Two friction hinges hold a centrifuge lid open at any angle. They are screwed to the rear wall of its shell, which is only 1.5 mm aluminium. This part backs that wall from inside, gives the screws their hold and spreads their load.

Datum: the wall's inner face, the lid's centre line and the underside of the lid frame. The M3 x 8 screws sit at ±90 and ±110 mm from the centre line, 10.5 mm up. Each passes a 3 mm hinge leaf and the wall. Each hinge brakes with 3 N m, and its leaf bears on the wall from 3 to 17 mm up.

With the lid open, the 1.3 kg glass stands on two rubber stops, 4 mm thick, fixed to your part at ±35 mm. The glass edge lies 7.5 mm from the wall. Free height is 2 to 17 mm, free width 275 mm. Make it for 300 lids a year, one in each.

M3 screws would find only three turns of thread in the 1.5 mm aluminium wall. The braking torque pulls on them hard: with a lever of 6.5 mm from screw to leaf edge, 3 / (2 × 0.0065) = 230 N each. A stainless bar 3 mm thick offers six turns of stronger thread, and an 8 mm screw goes right through it: 3 + 1.5 + 3 = 7.5 mm.

One bar serves both hinges. At 240 mm it runs 10 mm past the outer screws, and between the hinges it carries the glass stops. Thickness is limited there: 3 mm of bar and 4 mm of rubber leave 0.5 mm to the glass.

The glass puts 6.5 N on each stop, 55 mm from the nearest screw. Even without help from the wall, the bar sees 6.5 × 55 / 18 = 20 MPa.

The height of 12 mm fits the free 15 mm. The bar is sawn from 12 x 3 mm flat stock, then drilled and tapped in four places.

The part in FreeCAD (millimetres):

```python
"""Hinge bar.

x = 0 is the wall's inner face, y = 0 the lid's centre line.
z = 0 is the bar's mid-height, 10.5 mm above the underside of the lid frame.
"""

import FreeCAD as App
import Part
from FreeCAD import Vector

BAR_SIZE = (3, 240, 12)
REAR = Vector(1, 0, 0)

HINGES = (-100, 100)  # along the bar, from its middle
LEAF_HOLES = (-10, 10)  # along the bar, from the middle of each hinge
BAR_HOLES = [Vector(0, h + y, 0) for h in HINGES for y in LEAF_HOLES]


def holes(places, d, depth):
    return [Part.makeCylinder(d / 2, depth, p, -REAR) for p in places]


length, width, height = BAR_SIZE
bar = Part.makeBox(length, width, height, Vector(-length, -width / 2, -height / 2))
bar = bar.cut(holes(BAR_HOLES, 3, length))

result = bar
Part.show(result)
```
